Until a transformer breather is hung on its pipe, its port must stay shut so that the drying gel inside isn't spent in the store. Design the closure.

The port is a G1/2 female thread in an aluminium boss, 15 mm deep from the boss's machined face. The thread's mouth is chamfered to 21.8 mm, and the face is flat from there out to 27.5 mm. A stud's tip stands on the axis 17.5 mm below the face.

The closure sees no pressure to speak of, and the unit is stored in a sealed bag for up to six months. The fitter removes it once, on site, with whatever is in his pocket or belt: a spanner, a coin or a screwdriver. He must not overlook it. The yearly need is 20,000.

It is used once and carries no load, so a cheap moulding will do: polypropylene, in red so that nobody misses it. The thread is formed in the tool.

The shank is 10 mm long, about five and a half turns of the 1.814 mm pitch, and stays 7.5 mm clear of the stud's tip. A 1 mm chamfer leads it in.

The head is both stop and seal. Its hexagon is 24 mm across flats, so even at the flats it covers the flat face by about 1.1 mm beyond the port's chamfer. A slot 3.5 mm wide and 2 mm deep takes a coin or a screwdriver.

A solid plug would sink as it cooled, so the shank is cored from below at 16.5 mm. That leaves about 1 mm under the thread's root at the open end, and 1.2 mm under the slot. The hexagon, the slot and the core all have draft.

The part in build123d (millimetres):

```python
"""Transit plug."""

from build123d import *

CAST_R = 1
PORT_D = 20.955
PLUG_AF = 24
PLUG_HEAD = 4.5
SLOT_W, SLOT_H, SLOT_DRAFT = 3.5, 2, 10
PLUG_L, PLUG_BORE, PLUG_ROOF, PLUG_LEAD = 10, 16.5, 3.2, 1
MOULD_DRAFT, MOULD_R = 1.5, 0.5
UNDER_PLANE = (Align.CENTER, Align.CENTER, Align.MAX)

with BuildPart() as plug:
    Cylinder(PORT_D / 2, PLUG_L, align=UNDER_PLANE)
    chamfer(plug.edges().sort_by(Axis.Z)[0], PLUG_LEAD)
    with BuildSketch():
        RegularPolygon(PLUG_AF / 2, 6, major_radius=False)
    extrude(amount=PLUG_HEAD, taper=MOULD_DRAFT)
    fillet(plug.edges().filter_by(GeomType.CIRCLE).sort_by(Axis.Z)[-1], MOULD_R)
    with BuildSketch(Plane.XZ) as slot:
        with Locations((0, PLUG_HEAD - SLOT_H / 2)):
            Trapezoid(SLOT_W, SLOT_H, 90 - SLOT_DRAFT, rotation=180)
        fillet(slot.vertices().group_by(Axis.Y)[0], MOULD_R)
    extrude(amount=PLUG_AF, both=True, mode=Mode.SUBTRACT)
    with BuildSketch(Plane.XY.offset(-PLUG_L)):
        Circle(PLUG_BORE / 2)
    extrude(amount=PLUG_L + PLUG_HEAD - PLUG_ROOF, taper=MOULD_DRAFT, mode=Mode.SUBTRACT)
    fillet(plug.edges(Select.LAST).sort_by(Axis.Z)[-1], CAST_R)

result = plug.part
```
